- Turning body of a welding robot: it stands on the base joint and carries the shoulder.
- Datum: the vertical turning axis, and the floor face of the base.
- Base gear unit, below: 176 spigot, twelve M8 on 204, face 176 up. A fixed 60 mm cable tube rises through the middle to 274. Round the tube this body holds the centre gear's ball bearing, 70 x 90 x 10, its lower face 244 up, and above it the tube's seal, 60 x 75 x 8, from 256 to 264.
- Cables, on top: a bracket on two M6, 26 apart, on a pad 35 behind the axis, 120 right and 266 up; an M8 tie post 48 right of the axis, seated 270 up.
- Base motor: 80 pilot, four M6 on 115, upright, 100 from the axis toward the left rear, seated 264 up.
- Shoulder axis: crosswise, 155 forward, 450 up. Its gear unit enters from the right: 140 spigot, twelve M8 on 164, seated 32 left of centre. Its motor enters from the left: 95 pilot, four M8 on 130, seated 70 left.
- Stops: a 22 mm dog below at radius 122.5; a 25 mm pin 118 from the shoulder axis.
- Peak torque: 1,500 N m shoulder, 820 N m base.
- Three M10 eyebolts lift the robot.
- IP54, greased inside. 3,000 a year.

This body joins two gear units at right angles, and its stiffness is felt at the torch. Its mass stays near the turning axis, so I use ductile iron and spend the weight. Sand casting with two cores gives the gear room with its hollow column, and the shoulder bore.

A round housing about 314 mm across closes over the base gears, with a 342 mm skirt. From it a column leans forward to a shoulder barrel 202 mm across. Inside the barrel a web 17 to 23 mm thick parts gear unit and motor, and both seats are bored on one axis from opposite sides. At 1,500 N m each of the twelve shoulder screws holds 1,500 / 0.082 / 12 = 1.5 kN by friction.

The base motor's corners get their own spot faces, so the middle cut stays small and leaves iron beside the cable tube's seal. Two ears at the skirt and a thread in the top of the shoulder take the eyebolts. The dog sits 36 mm deep and the pin 30 mm.

CAD program (FreeCAD, mm):

```python
"""Turret."""

import math
import FreeCAD as App
import Part
from FreeCAD import Vector

FRONT = Vector(1, 0, 0)
LEFT = Vector(0, 1, 0)
RIGHT = Vector(0, -1, 0)
UP = Vector(0, 0, 1)
DOWN = Vector(0, 0, -1)
PITCH = {3: 0.5, 4: 0.7, 5: 0.8, 6: 1, 8: 1.25, 10: 1.5, 16: 2}
TAP_DRILL = {3: 2.5, 4: 3.3, 5: 4.2, 6: 5, 8: 6.8, 10: 8.5, 16: 14}
LEAD_IN = 0.5
EDGE_BREAK = 0.4
PRESS = 0.02


def frame(at, x_dir, z_dir):
    return App.Placement(Vector(at), App.Rotation(x_dir, z_dir.cross(x_dir), z_dir))


def facing(at, out):
    return frame(at, FRONT, out)


def ring(count, circle, at=(0, 0, 0), out=UP, start=0.0):
    """Points evenly spaced on a bolt circle."""
    turns = [math.radians(start + 360 * k / count) for k in range(count)]
    return [facing(at, out).multVec(Vector(circle / 2 * math.cos(t), circle / 2 * math.sin(t), 0)) for t in turns]


def tapped(out, spots, d, thread):
    return holes(out, spots, d, thread + 3 * PITCH[d], thread)


def tapped_ring(screws, at, out, thread, start=0.0):
    return tapped(out, ring(*screws[:2], at, out, start), screws[2], thread)


SHOULDER_X, SHOULDER_Z = 155, 450
MOTOR_L = {"pilot": (95, 5), "circle": 130, "screw": 8}
MOTOR_S = {"pilot": (80, 5), "circle": 115, "screw": 6}
# flange: d, from, to; screws: count, circle, size
REDUCER_S = {"case": (176, 66), "flange": (222, 28, 50), "case_screws": (12, 204, 8)}
REDUCER_L = {"case": (140, 62), "flange": (183, 28, 50), "case_screws": (12, 164, 8)}
S_MODULE, S_PINION_TEETH, S_GEAR_TEETH = 2, 23, 77
DOG_R = 122.5
DOG_D = 22
DOG_SEAT = 36
STOP_PIN_D = 25
STOP_SLEEVE = (40, 25)
STOPS = {"L": (118, 238)}  # each pin's radius and angle
STOP_SEATS = {"L": 30}  # how deep it is pressed in
DRUM_R = 148
S_CARRIER_Z = 126
CABLE_TUBE_D = 60
SKIRT_R, TURRET_R, TURRET_TOP, SHOULDER_R = 171, 157, 272, 101
TURRET_UNDER = S_CARRIER_Z + REDUCER_S["flange"][2]
EAR_Y, EAR_TOP = 188, 199
S_MOTOR_ANGLE = 120
S_MOTOR_Z = 264
S_BEARING_Z = 244
S_MOTOR_AT = ring(1, S_MODULE * (S_PINION_TEETH + S_GEAR_TEETH), (0, 0, S_MOTOR_Z), UP, S_MOTOR_ANGLE)[0]
S_MOTOR_SPOTS = ring(4, MOTOR_S["circle"], S_MOTOR_AT, UP, S_MOTOR_ANGLE + 45)
L_CARRIER_Y, L_MOTOR_Y = -18, 70
L_SEAT_Y = L_CARRIER_Y + REDUCER_L["flange"][2]
L_MOTOR_AT = (SHOULDER_X, L_MOTOR_Y, SHOULDER_Z)
L_STOP_AT = ring(1, 2 * STOPS["L"][0], (SHOULDER_X, -6, SHOULDER_Z), RIGHT, STOPS["L"][1])[0]
TURRET_BRACKET_AT = (-35, -120, 266)
TURRET_BRACKET = App.Placement(Vector(TURRET_BRACKET_AT), App.Rotation(UP, -100))
TIE_POST_Y = -48
TURRET_BRACKET_SCREWS = [(-16, 0), (10, 0)]
FLOAT = 0.5  # the room beside a bearing ring that is free to slide
COLUMN = [  # z, x from, x to, y from, y to, fullness left and right
    (198, 10, 162, -62, 110, 2.6, 2.4), (255, 22, 180, -58, 125, 3.5, 2.4), (300, 34, 201, -32, 126, 3.6, 2.6),
    (340, 44, 222, -14, 124, 4, 3), (374, 52, 236, -8, 108, 4, 3), (408, 58, 246, -5, 74, 4, 3), (445, 62, 250, -5, 52, 4, 3)]


def outline(corners):
    """A face within straight edges; a third number rounds that corner."""
    points = [Vector(c[0], c[1], 0) for c in corners]
    bends = []
    for c, before, p, after in zip(corners, points[-1:] + points[:-1], points, points[1:] + points[:1]):
        if len(c) == 3:
            a, b = (before - p).normalize(), (after - p).normalize()
            half = a.getAngle(b) / 2
            reach = c[2] / math.tan(half)
            middle = p + (a + b).normalize() * (c[2] / math.sin(half) - c[2])
            bends.append((p + a * reach, middle, p + b * reach))
        else:
            bends.append((p, None, p))
    edges = []
    for (start, middle, end), following in zip(bends, bends[1:] + bends[:1]):
        if middle is not None:
            edges.append(Part.Arc(start, middle, end).toShape())
        if (following[0] - end).Length > 1e-6:
            edges.append(Part.LineSegment(end, following[0]).toShape())
    return Part.Face(Part.Wire(edges))


def oblong(x0, x1, y0, y1, radius):
    return outline([(x0, y0, radius), (x1, y0, radius), (x1, y1, radius), (x0, y1, radius)])


def slot(d, travel, x, y):
    a, b, r = x - travel / 2, x + travel / 2, d / 2
    return Part.Face(Part.Wire([
        Part.LineSegment(Vector(a, y - r, 0), Vector(b, y - r, 0)).toShape(),
        Part.Arc(Vector(b, y - r, 0), Vector(b + r, y, 0), Vector(b, y + r, 0)).toShape(),
        Part.LineSegment(Vector(b, y + r, 0), Vector(a, y + r, 0)).toShape(),
        Part.Arc(Vector(a, y + r, 0), Vector(a - r, y, 0), Vector(a, y - r, 0)).toShape()]))


def turned(profile, at=(0, 0, 0), out=UP, arc=(0, 360)):
    """Revolves (r, z) corners about the line through at."""
    face = outline(profile).transformed(frame(at, FRONT, FRONT.cross(out)).toMatrix())
    if arc[0]:
        face = face.rotated(Vector(at), out, arc[0])
    return face.revolve(Vector(at), out, arc[1] - arc[0])


def slab(face, z0, z1, plane):
    return face.translated(Vector(0, 0, z0)).extrude(Vector(0, 0, z1 - z0)).transformed(plane.toMatrix())


def drafted(x0, x1, y0, y1, radius, height, edge, draft):
    """A boss on the XY plane that narrows as it rises, with a rounded top edge."""
    fall = height * math.tan(math.radians(draft))
    foot = oblong(x0, x1, y0, y1, radius)
    top = oblong(x0 + fall, x1 - fall, y0 + fall, y1 - fall, radius - fall).translated(Vector(0, 0, height))
    solid = Part.makeLoft([foot.OuterWire, top.OuterWire], True, True)
    return solid.makeFillet(edge, [e for e in solid.Edges if e.CenterOfMass.z > height - 0.01])


def ridge(at, out, pull, size, stock=8):
    """The stock on a face that stands across the parting: the face falls 1.5 degrees each way from the line through at."""
    half, fall = size / 2, size / 2 * math.tan(math.radians(1.5))
    return slab(outline([(-half, -fall), (0, 0), (half, -fall), (half, stock), (-half, stock)]), -half, half, frame(at, pull, pull.cross(out)))


def rim(out, at, d, arc=(0, 360), tip=1.5):
    """The broken edge of a milled face, on a circle of d from one angle to another. tip: how deep the chamfer mill's point runs."""
    r, beyond = d / 2, tip - EDGE_BREAK
    return turned([(r - EDGE_BREAK, 0), (r + beyond, -tip), (r + beyond, 0)], at, out, arc)


def flat(out, at, size, stock=6):
    """A milled face: its middle, its size and the stock on it."""
    x, y = size
    return Part.makeBox(x, y, stock, Vector(-x / 2, -y / 2, 0)).transformed(facing(at, out).toMatrix())


def notch(out, at, toward, length, depth=5, width=5):
    """A round-ended slot in a face that looks along out; it runs from at toward an edge."""
    return slab(slot(width, length, length / 2, 0), -depth, 0, frame(at, toward, out))


def seat(out, at, steps, spot=()):
    """A stepped bore, (d, depth) from the face at; that face is spot-faced (d, height of what is cleared above it)."""
    profile, top = [(0, spot[1]), (spot[0] / 2, spot[1]), (spot[0] / 2, 0)] if spot else [(0, 0)], 0
    for k, (d, depth) in enumerate(steps):
        profile += [(d / 2 + LEAD_IN, -top), (d / 2, -top - LEAD_IN)] if has_lead_in(steps, k) else [(d / 2, -top)]
        profile, top = profile + [(d / 2, -depth)], depth
    return turned(profile + [(0, -top)], at, out)


def holes(out, spots, d, depth, thread=0, sink=()):
    """Drilled holes whose mouths look along out. With thread, d is tapped that deep; sink is a counterbore (d, depth)."""
    steps = ([sink] if sink else []) + ([(d, thread), (TAP_DRILL[d], depth)] if thread else [(d, depth)])
    profile, top = [(0, 0)], 0
    for width, end in steps:
        profile += [(width / 2, -top), (width / 2, -end)]
        top = end
    profile.append((0, -top))
    return Part.Compound([turned(profile, spot, out) for spot in spots])


def has_lead_in(steps, step):
    """A step is chamfered if the shoulder above it is wide enough."""
    return step == 0 or steps[step - 1][0] - steps[step][0] >= 7


def spline(points, first, last):
    """A smooth cubic edge that passes the points at whole parameters, with the given derivatives at its ends."""
    n = len(points) - 1
    diagonal = [2.0] + [4.0] * (n - 1) + [2.0]
    poles = [points[0] * 3 + first, *(p * 6 for p in points[1:-1]), points[-1] * 3 - last]
    for k in range(1, n + 1):
        poles[k] = poles[k] - poles[k - 1] * (1 / diagonal[k - 1])
        diagonal[k] -= 1 / diagonal[k - 1]
    poles[n] = poles[n] * (1 / diagonal[n])
    for k in range(n - 1, -1, -1):
        poles[k] = (poles[k] - poles[k + 1]) * (1 / diagonal[k])
    poles = [points[0], points[0] + first * (1 / 3), *poles[1:-1], points[-1] - last * (1 / 3), points[-1]]
    curve = Part.BSplineCurve()
    curve.buildFromPolesMultsKnots(poles, [4] + [1] * (n - 1) + [4], [float(k) for k in range(n + 1)], False, 3)
    return curve.toShape()


def section(x, y0, y1, z0, z1, above, below, slope):
    """A full, rounded outline across X, widest at z = 0, from where both halves lean in by slope."""
    y, half, edges = (y0 + y1) / 2, (y1 - y0) / 2, []
    for high, power in ((z1, above), (z0, below)):
        lean = min(slope * abs(high), 0.6 * half)
        turns = [k * math.pi / 400 for k in range(401)]
        rise = [abs(math.sin(t)) ** (2 / power) if 0 < k < 400 else 0 for k, t in enumerate(turns)]
        fine = [Vector(x, y + (half - lean * r) * math.copysign(abs(math.cos(t)) ** (2 / power), math.cos(t)), high * r) for t, r in zip(turns, rise)]
        run = [0]
        for a, b in zip(fine, fine[1:]):
            run.append(run[-1] + (b - a).Length)
        points, i = [fine[0]], 0
        for k in range(1, 12):
            s = run[-1] * k / 12
            while run[i + 1] <= s:
                i += 1
            points.append(fine[i] + (fine[i + 1] - fine[i]) * ((s - run[i]) / (run[i + 1] - run[i])))
        points.append(fine[-1])
        ways = [Vector(0, -lean, way * high).normalize() * (run[-1] / 12) for way in (1, -1)]
        edges.append(spline(points, *ways))
    return Part.Wire(edges)


def even(rows, count):
    """Rows at even steps, on curves that pass through the given ones and never overshoot them."""
    steps = [math.hypot(b[0] - a[0], max(abs(v - u) for u, v in zip(a[1:5], b[1:5]))) for a, b in zip(rows, rows[1:])]
    rates = [[(v - u) / h for u, v in zip(a, b)] for a, b, h in zip(rows, rows[1:], steps)]
    slopes = [rates[0], *([2 * p * q / (p + q) if p * q > 0 else 0 for p, q in zip(a, b)] for a, b in zip(rates, rates[1:])), rates[-1]]
    out = []
    for i in range(count):
        s, k = i * sum(steps) / (count - 1), 0
        while k < len(steps) - 1 and s > steps[k]:
            s, k = s - steps[k], k + 1
        t, h = s / steps[k], steps[k]
        out.append([(1 + 2 * t) * (1 - t) ** 2 * a + t * (1 - t) ** 2 * h * p + t * t * (3 - 2 * t) * b + t * t * (t - 1) * h * q
                    for a, b, p, q in zip(rows[k], rows[k + 1], slopes[k], slopes[k + 1])])
    return out


def limb(rows, plane, count, draft=1.5):
    """A smooth cast body along the plane's x, through rows (x, y0, y1, z0, z1, fullness above, below), parted at z = 0."""
    rows = even(rows, count)
    near = [(rows[max(k - 1, 0)], rows[min(k + 1, count - 1)]) for k in range(count)]
    steep = [min(math.hypot(1, max(abs(b[1] - a[1]), abs(b[2] - a[2])) / (b[0] - a[0])), 4) for a, b in near]
    wires = [section(*r, math.tan(math.radians(draft)) * s) for r, s in zip(rows, steep)]
    return Part.makeLoft(wires, True, False, False, 8).transformed(plane.toMatrix())


def turret_skin():
    skin = turned([(0, TURRET_UNDER - 8), (SKIRT_R, TURRET_UNDER - 8), (SKIRT_R, 199, 7), (TURRET_R + 1, 206, 7), (TURRET_R - 1, TURRET_TOP + 1, 20), (0, TURRET_TOP + 1)])
    skin = skin.cut(ridge((0, 0, TURRET_TOP), UP, LEFT, 350))
    skin = skin.cut(ridge((0, 0, TURRET_UNDER - 6), DOWN, LEFT, 350))
    for side in (LEFT, RIGHT):  # lifting ears
        ear = drafted(-21, 21, -10.5, 10.5, 6, 45, 3, 2)
        skin = skin.fuse(ear.transformed(facing((0, side.y * (EAR_Y - 28), EAR_TOP - 10.5), side).toMatrix()))
    skin = skin.fuse(limb(COLUMN, frame((0, 0, 0), UP, LEFT), 16)).removeSplitter()
    skin = skin.fuse(turned([(0, -7), (SHOULDER_R - 0.2, -3), (SHOULDER_R, 0), (SHOULDER_R - 1.5, 46, 24), (81, L_MOTOR_Y + 2, 4), (0, L_MOTOR_Y + 2)],
                            (SHOULDER_X, 0, SHOULDER_Z), LEFT)).removeSplitter()
    return skin.cut(turned([(0, 2.5), (77, 2.5, 2), (79, 60), (0, 60)], L_MOTOR_AT, LEFT))


def turret_rooms():
    """The gear room with the hollow of the column, and the shoulder's bore."""
    gears = limb([(232, 58, 124, -64, 24, 2.6, 3), (270, 50, 166, -70, 68, 2.8, 3), (305, 52, 186, -54, 70, 2.8, 3), (340, 60, 206, -41, 68, 3, 4),
                  (374, 68, 220, -33, 53, 3, 4), (392, 74, 224, -31, 36, 3, 4)], frame((0, 40, 0), UP, LEFT), 12)
    gears = gears.cut(turned([(0, -30), (114, -30), (114, 6, 6), (101, 19, 6), (101, 50, 6), (86, 64, 6), (86, 130), (0, 130)], (SHOULDER_X, 0, SHOULDER_Z), LEFT))
    gears = gears.cut(turned([(0, 0), (25, 0), (23, STOP_SEATS["L"] + 12, 4), (0, STOP_SEATS["L"] + 12)], L_STOP_AT, LEFT))
    gears = gears.fuse(turned([(0, 135), (84, 135), (84, 203, 4), (145, 203, 8), (145, 246, 8), (60, 247, 3), (54, S_BEARING_Z - 3), (27, S_BEARING_Z - 3),
                               (27, 306), (0, 306)])).removeSplitter()
    gears = gears.cut(turned([(0, 0), (26, 0), (24, DOG_SEAT + 10, 4), (0, DOG_SEAT + 10)], (DOG_R + 4, 0, TURRET_UNDER), UP))
    gears = gears.cut(ridge((0, 0, 136), DOWN, LEFT, 170))
    gears = gears.cut(ridge((0, 0, 305), UP, LEFT, 56))
    shoulder = turned([(0, -45), (87, -45), (89, 0), (88, L_SEAT_Y - 3), (67, L_SEAT_Y - 3), (66, 44), (27, 44), (25, 105), (0, 105)], (SHOULDER_X, 0, SHOULDER_Z), LEFT)
    return gears, shoulder


TURRET_CUTS = {
    "underside": flat(DOWN, (0, 0, TURRET_UNDER), (350, 350)),
    "skirt edge": rim(DOWN, (0, 0, TURRET_UNDER), 2 * SKIRT_R),
    "S case seat": seat(DOWN, (0, 0, TURRET_UNDER), [(REDUCER_S["case"][0], 18)]),
    "S bearing seat": seat(DOWN, (0, 0, S_BEARING_Z), [(90, 10 + FLOAT), (84, 12), (75, 20), (CABLE_TUBE_D + 2, 50)], (104, 4)),
    "S case screws": tapped_ring(REDUCER_S["case_screws"], (0, 0, TURRET_UNDER), DOWN, 20),
    "stop dog": holes(DOWN, [(DOG_R, 0, TURRET_UNDER)], DOG_D, DOG_SEAT),
    "S zero mark": notch(DOWN, (DRUM_R - 7, 0, TURRET_UNDER), FRONT, 34, 3),
    "fixture holes": holes(DOWN, ring(4, 2 * SKIRT_R - 14, (0, 0, TURRET_UNDER), DOWN)[1:], 6.6, 32),
    "S motor seat": seat(UP, S_MOTOR_AT, [(MOTOR_S["pilot"][0], 6), (56, 22)], (114, 9)),
    "S motor screws": tapped(UP, S_MOTOR_SPOTS, MOTOR_S["screw"], 12),
    "bracket pad": seat(UP, TURRET_BRACKET_AT, [], (68, 8)),
    "bracket screws": tapped(UP, [TURRET_BRACKET.multVec(Vector(x, y, 0)) for x, y in TURRET_BRACKET_SCREWS], 6, 11),
    "tie post": holes(UP, [(0, TIE_POST_Y, TURRET_TOP)], 8, 14, 12, (17, 2)),
    "S grease ports": holes(UP, [(-115, -25, TURRET_TOP), (35, -115, TURRET_TOP)], 6, 30, 16, (14, 6)),
    "ear eyes": holes(UP, [(0, k * EAR_Y, EAR_TOP) for k in (-1, 1)], 10, 26, 24, (25, 3)),
    "shoulder eye": holes(UP, [(SHOULDER_X - 21, 42, SHOULDER_Z + SHOULDER_R)], 10, 29.5, 25, (25, 7)),
    "L case seat": seat(RIGHT, (SHOULDER_X, 0, SHOULDER_Z), [(REDUCER_L["flange"][0] + 2, L_SEAT_Y), (REDUCER_L["case"][0], 47)], (206, 14)),
    "shoulder edge": rim(RIGHT, (SHOULDER_X, 0, SHOULDER_Z), 2 * SHOULDER_R, (-24, 196)),
    "L case screws": tapped_ring(REDUCER_L["case_screws"], (SHOULDER_X, L_SEAT_Y, SHOULDER_Z), RIGHT, 15),
    "L zero mark": notch(RIGHT, (SHOULDER_X + SHOULDER_R - 11, 0, SHOULDER_Z), FRONT, 14),
    "stop pad": seat(RIGHT, L_STOP_AT, [], (STOP_SLEEVE[0] + 2, 14)),
    "stop pin": holes(RIGHT, [L_STOP_AT], STOP_PIN_D - PRESS, STOP_SEATS["L"]),
    "L motor seat": seat(LEFT, L_MOTOR_AT, [(MOTOR_L["pilot"][0], 6), (60, 25)], (152, 3)),
    "L motor screws": tapped_ring((4, MOTOR_L["circle"], MOTOR_L["screw"]), L_MOTOR_AT, LEFT, 15, 45),
    "L grease port": holes(LEFT, [(SHOULDER_X, L_MOTOR_Y, SHOULDER_Z + 63)], 6, 25, 10),
}
S_MOTOR_CORNERS = {f"S motor corner {k + 1}": seat(UP, spot, [], (44, 9)) for k, spot in enumerate(S_MOTOR_SPOTS)}
TURRET_CUTS.update(S_MOTOR_CORNERS)

turret = turret_skin()
for room in turret_rooms():
    turret = turret.cut(room)
for tool in TURRET_CUTS.values():
    turret = turret.cut(tool)

result = turret.removeSplitter()
Part.show(result)
```
